80 a year of a small pin on which a guide rail's ear slides in a crawler's track, in sea water and grit.
- The ear is 4.5 mm thick, hard anodised, with a slot 8.2 mm wide and 15.2 long. It must move freely along the slot, and not come off sideways.
- Behind the ear is a flat aluminium face with an M5 thread, 12 mm deep.
- An M5 x 16 cap screw, head 8.5 mm, holds the pin and is tightened to about 3 kN. The ear must stay free when it is tight.
- The ear can push outward with up to 1.4 kN.

The screw must be tight while the ear stays loose, so the screw has to clamp on something longer than the ear is thick. This sleeve is 5 mm long under its flange, which leaves the 4.5 mm ear 0.5 mm of play.

Its outside is 8 mm in the 8.2 mm slot, with a 5.3 mm bore for the screw. The ring between carries the clamping force: at its chamfered foot, 3,000 N on 21 mm² is 143 MPa. I turn it from 316 stainless, which stands that and the grit, and passivate it.

The flange is 16 mm across, so it covers the slot by almost 4 mm on each side. It is 2 mm thick. An outward push of 1.4 kN shears it round the sleeve at 1,400 / (π x 8 x 2) = 28 MPa. With 7 mm in all, the M5 x 16 has 9 mm left for the thread.

CAD program (CadQuery, mm):

```python
"""Hanger sleeve."""

import cadquery as cq

EDGE_BREAK = 0.3
SLEEVE_L = 5
SLEEVE_FLANGE_T = 2
HANGER_SLEEVE = (5.3, 8, 16)

size = HANGER_SLEEVE

bore, outside, flange = size
pin = (
    cq.Workplane("XY")
    .circle(outside / 2)
    .extrude(SLEEVE_L)
    .faces("<Z")
    .edges()
    .chamfer(EDGE_BREAK)
    .faces(">Z")
    .workplane()
    .circle(flange / 2)
    .extrude(SLEEVE_FLANGE_T)
    .faces(">Z")
    .edges()
    .chamfer(EDGE_BREAK)
    .faces(">Z")
    .workplane()
    .hole(bore)
)

result = pin
```
